The arm of a door closer is a flat bar, too thin to hold the stud of its guide roller. This piece ends the arm and holds the stud.
Datum: the bar's mid-plane and the stud's axis.
- Bar: structural steel, 15 mm wide and 5 thick, ending 47 from the stud's axis. The two are never taken apart.
- Stud: M6, with an 8.5 mm tail whose top 1 mm has no full thread. Its 10 mm hexagon shoulder sits 4.5 above the mid-plane. The tail must not show below.
- The roller pushes sideways with up to 105 N, 17 mm above the shoulder.
- It is at head height and in view: no sharp edges.
- Painted with the arm, indoors.
- Yearly need: 50,000.

Since it must join a structural steel bar for good, I make it of S355 too and weld it on. The shape, an eye that runs into a shank, is drop forged: parted at the mid-plane, with 6 degrees of draft both ways and 2 mm rounds on the edges that people may touch.

It is 9 thick, which puts the stud's shoulder at 4.5 and hides the 8.5 mm tail. The eye is 23 across and leaves a flat seat round the 10 mm hexagon. A 7.5 mm countersink at the top of the M6 hole takes the end of the thread, so the shoulder pulls down flat.

The shank is 19 wide, joined to the eye by R15 curves. It stands 2 mm proud of the bar all round, and its rounded end leaves a corner for the weld. The load there is small: 105 N × 47 mm on the 15 × 5 bar makes 26 MPa of bending. The roller pushes 21.5 mm above the mid-plane, so it twists the bar too: 105 N × 21.5 mm / (0.267 × 15 × 5² mm³) makes 23 MPa of shear. Together that is under 50 MPa, and S355 yields at 355.

CAD program (FreeCAD, mm):

```python
"""Arm tip."""

import math

import FreeCAD as App
import Part
from FreeCAD import Vector

STUD_THREAD = 6
FORGE_DRAFT = 6
TIP_L, TIP_W, TIP_H, TIP_EYE, TIP_SINK = 47, 19, 9, 23, 7.5
TIP_CORNER, TIP_NECK = 3, 15

Z = Vector(0, 0, 1)


def flat_wall(start, end, height):
    """A drafted wall on a straight side, with the part to the left of it."""
    along = end - start
    inward = Z.cross(along).normalize()
    inset = height * math.tan(math.radians(FORGE_DRAFT))
    slope = Part.makeLine(start, start + inward * inset + Z * height)
    return slope.extrude(along)


def round_wall(centre, radius, start, sweep, height, hollow=False):
    """A drafted wall on an arc, counterclockwise from the start angle."""
    inset = height * math.tan(math.radians(FORGE_DRAFT))
    top_radius = radius + inset if hollow else radius - inset
    slope = Part.makeLine(Vector(radius, 0, 0), Vector(top_radius, 0, height))
    slope.rotate(Vector(0, 0, 0), Z, start)
    slope.translate(centre)
    return slope.revolve(centre, Z, sweep)


def forged(walls, height, radius):
    """A flat forging: drafted both ways from the parting, with round edges."""
    # the walls follow each other around the outline, and so do their edges
    edges = [e for wall in walls for e in wall.Edges]
    parting = [e for e in edges if e.BoundBox.ZMax < 0.01]
    rim = [e for e in edges if e.BoundBox.ZMin > height / 2 - 0.01]
    caps = [Part.Face(Part.Wire(loop)) for loop in (parting, rim)]
    half = Part.makeSolid(Part.makeShell(walls + caps))
    top_edges = [e for e in half.Edges if e.BoundBox.ZMin > height / 2 - 0.01]
    half = half.makeFillet(radius, top_edges)
    return half.fuse(half.mirror(Vector(0, 0, 0), Z))


def tip_forging():
    eye, side = TIP_EYE / 2, TIP_W / 2
    # the neck arcs touch the sides at neck_x and the eye at eye_angle
    neck_x = math.sqrt((eye + TIP_NECK) ** 2 - (side + TIP_NECK) ** 2)
    neck_y = side + TIP_NECK
    eye_angle = math.degrees(math.atan2(neck_y, neck_x))
    corner_x, corner_y = TIP_L - TIP_CORNER, side - TIP_CORNER
    h = TIP_H / 2
    walls = [
        round_wall(Vector(0, 0, 0), eye, eye_angle, 360 - 2 * eye_angle, h),
        round_wall(Vector(neck_x, -neck_y, 0), TIP_NECK, 90, 90 - eye_angle, h, hollow=True),
        flat_wall(Vector(neck_x, -side, 0), Vector(corner_x, -side, 0), h),
        round_wall(Vector(corner_x, -corner_y, 0), TIP_CORNER, 270, 90, h),
        flat_wall(Vector(TIP_L, -corner_y, 0), Vector(TIP_L, corner_y, 0), h),
        round_wall(Vector(corner_x, corner_y, 0), TIP_CORNER, 0, 90, h),
        flat_wall(Vector(corner_x, side, 0), Vector(neck_x, side, 0), h),
        round_wall(
            Vector(neck_x, neck_y, 0), TIP_NECK, 180 + eye_angle, 90 - eye_angle, h, hollow=True
        ),
    ]
    return forged(walls, TIP_H, 2)


hole = Part.makeCylinder(STUD_THREAD / 2, TIP_H + 2, Vector(0, 0, -TIP_H / 2 - 1))
# a 90 degree countersink is as deep as its radius
sink = Part.makeCone(0, TIP_SINK / 2, TIP_SINK / 2, Vector(0, 0, TIP_H / 2 - TIP_SINK / 2))

result = tip_forging().cut(hole).cut(sink)
Part.show(result)
```
